- One of two mast columns of a pallet stacker; 200 a year, indoors.
- Datum: foot end, back face, outer face; z up, x forward, y inward.
- Stands on a block at z 0. Wall behind it to z 259; head beam behind it at z 2057 to 2161.
- Two carriage rollers, 65.4 across, 342 apart, run at x 45, y 15 to 39, with axes between z 37 and 1989. Each presses fore or aft with 10.2 kN. Small side rollers run on the inner side face at x 38 to 52.
- Back, y 7: M5 screws at z 329, 679, 1029; M4 clips at z 1404, 1669.
- Outer side: M4 at x 20 and 69, z 1894 and 2144. Stop, M10 at x 45, z 2052 and 2097. Two M2 screw tips need room at x 67, z 63 and 119.
- Cap on the top end, z 2173: M4 at x 20 and 70, y 6.

The rollers need two facing tracks and a side track over 2 m, which is a channel. Rolled profile in S355, sawn to 2173 mm and drilled, gives all three without machining.

The section is 90 x 40 with 12 mm walls. Its tracks are 66 apart, so a roller has 0.6 mm of play. The roller couple is 10.2 kN x 342 mm = 3.5 kN m; over a modulus of 39,100 mm³ that is 89 MPa.

Holes stay off the tracks. The back's M5 and M4 threads run into the edge of the 12 mm web, 7 mm from the outer face, and so pass beside the roller. The head cover's threads lie either side of the side rollers' path, and the stop's M10 threads lie above the rollers' highest position. Two 5.5 mm holes near the foot clear the small screws' tips.

Roller contact is the weak point: about 706 MPa, above first yield for this steel, so track wear needs testing.

The model, in FreeCAD:

```python
"""Plain upright, drawn in its place on the stacker: back face at x 353, outer face at y -398, foot end at z 71."""

import FreeCAD as App
import Part
from FreeCAD import Vector

WIDTH = 856
BUMPER_T = 28
HALF = WIDTH / 2 - BUMPER_T
SKIN = 2
RATING_AT = (370, 162)
RATING_HOLES = [(RATING_AT[0] + dx, RATING_AT[1] + dz) for dx in (-50, 50) for dz in (-28, 28)]
MAST_X, MAST_W, MAST_D, MAST_T, MAST_TOP = 353, 90, 40, 12, 2244
MAST_Y = HALF - SKIN
MAST_MID, WEB_Y = MAST_X + MAST_W / 2, MAST_Y - MAST_T
WEB_HOLE_Y = 391  # threads in an upright's back run into its web, beside the rollers' track
CLIP_Z = (1475, 1740)  # spare threads for cable clips
CAP_HOLES = [(MAST_MID + dx, -(MAST_Y - MAST_T / 2)) for dx in (-25, 25)]
LEG_Z = (26, 81)
FOOT_BAR = (100, 45)
FOOT_TOP = LEG_Z[0] + FOOT_BAR[1]
BULKHEAD_HOLES = [(-WEB_HOLE_Y, z) for z in (400, 750, 1100)]
DISC_Z = 2123
STOP_HOLES = [(MAST_MID, DISC_Z), (MAST_MID, DISC_Z + 45)]
HEAD_HOLES = [(x, z) for x in (373, 422) for z in (1965, 2215)]
PITCHES = {2: 0.4, 3: 0.5, 4: 0.7, 5: 0.8, 6: 1, 8: 1.25, 10: 1.5, 12: 1.75}
CLEAR = {2: 2.4, 3: 3.4, 4: 4.5, 5: 5.5, 6: 6.6, 8: 9, 10: 11, 12: 13.5}


def on(way, at, points):
    """Places on a face that looks along way ("+x", "-z", ...) and lies at that coordinate, each with the direction into the part."""
    axis, sign = "xyz".index(way[1]), 1 if way[0] == "+" else -1
    inward = Vector(*[-sign * (k == axis) for k in range(3)])
    return [(Vector(*p[:axis], at, *p[axis:]), inward) for p in points]


def drill(shape, places, d, depth):
    for point, inward in places:
        shape = shape.cut(Part.makeCylinder(d / 2, depth, point, inward))
    return shape


def tap_blind(shape, places, m, depth):
    """A blind thread, with its core hole running on under it."""
    shape = drill(shape, places, m, depth)
    return drill(shape, places, round(m - PITCHES[m], 1), depth + 2 * PITCHES[m])


outer, face = "-y", -MAST_Y
length = MAST_TOP - FOOT_TOP
channel = Part.makeBox(MAST_W, MAST_D, length, Vector(MAST_X, face, FOOT_TOP))
channel = channel.cut(Part.makeBox(MAST_W - 2 * MAST_T, WEB_Y, length, Vector(MAST_X + MAST_T, -WEB_Y, FOOT_TOP)))
channel = drill(channel, on(outer, face, HEAD_HOLES), 4, MAST_T)
channel = drill(channel, on(outer, face, STOP_HOLES), 10, MAST_T)
channel = tap_blind(channel, on("-x", MAST_X, BULKHEAD_HOLES), 5, 10)
channel = tap_blind(channel, on("-x", MAST_X, [(-WEB_HOLE_Y, z) for z in CLIP_Z]), 4, 8)
channel = tap_blind(channel, on("+z", MAST_TOP, CAP_HOLES), 4, 10)
# room for the tips of the rating plate's screws
channel = drill(channel, on(outer, face, [p for p in RATING_HOLES if p[0] > MAST_X]), CLEAR[5], MAST_T)

result = channel
Part.show(result)
```
